- Three of these hold apart the two motor plates at each arm tip of an eight-rotor drone.
- The plates' inner faces are 21 mm apart. Each has a 2.9 mm hole on the post's axis, for an M2.5 × 6 screw, and is 1.9 mm thick.
- A plastic cover between the plates is located by the posts: for each it has an upright groove of 3.2 mm radius, open outward, over the full 21 mm.
- Each motor pulls or pushes on its plate with up to 16 N.
- Constant vibration, outdoors.
- 12 per craft, 480 a year.

Length is the one critical size: three posts set the two motors parallel, so both ends are faced at 21 mm. The ends are 6 mm in diameter, which leaves 0.2 mm of play in the cover's grooves and still locates it.

Each end is tapped M2.5, 6 mm deep. The screw passes 1.9 mm of plate and engages 4.1 mm, so it can't bottom.

Between the threads the metal does little, so the post necks down to 4 mm over 3 mm tapers that start 3.5 mm from each end. If one post took a motor's whole 16 N, the thinnest section, 9.8 mm² at the thread's end, would see 1.6 MPa.

It is turned from aluminium bar. The shape is the same from both ends, so it can't be fitted wrongly.

CAD program (CadQuery, mm):

```python
"""Pod post."""

import cadquery as cq

M25 = 2.5
POST_END_D, POST_END_L, POST_TAPER, POST_THREAD = 6, 3.5, 3, 6  # waisted posts
EDGE = 0.3  # chamfer on turned ends and lead-in of seats
HOUSING_H = 21
POD_POST_WAIST = 4


def waisted(length, waist):
    """Outline of a post with a collar at each end."""
    r = POST_END_D / 2
    end = [(r, 0), (r, POST_END_L), (waist / 2, POST_END_L + POST_TAPER)]
    return end + [(x, length - z) for x, z in reversed(end)]


length = HOUSING_H
waist = POD_POST_WAIST
thread = M25

post = (
    cq.Workplane("XZ")
    .polyline([(0, 0), *waisted(length, waist), (0, length)])
    .close()
    .revolve(360, (0, 0, 0), (0, 1, 0))
    .faces(">Z")
    .workplane()
    .hole(thread, POST_THREAD)
    .faces("<Z")
    .workplane()
    .hole(thread, POST_THREAD)
    .faces("<Z or >Z")
    .edges()
    .chamfer(EDGE)
)

result = post
```
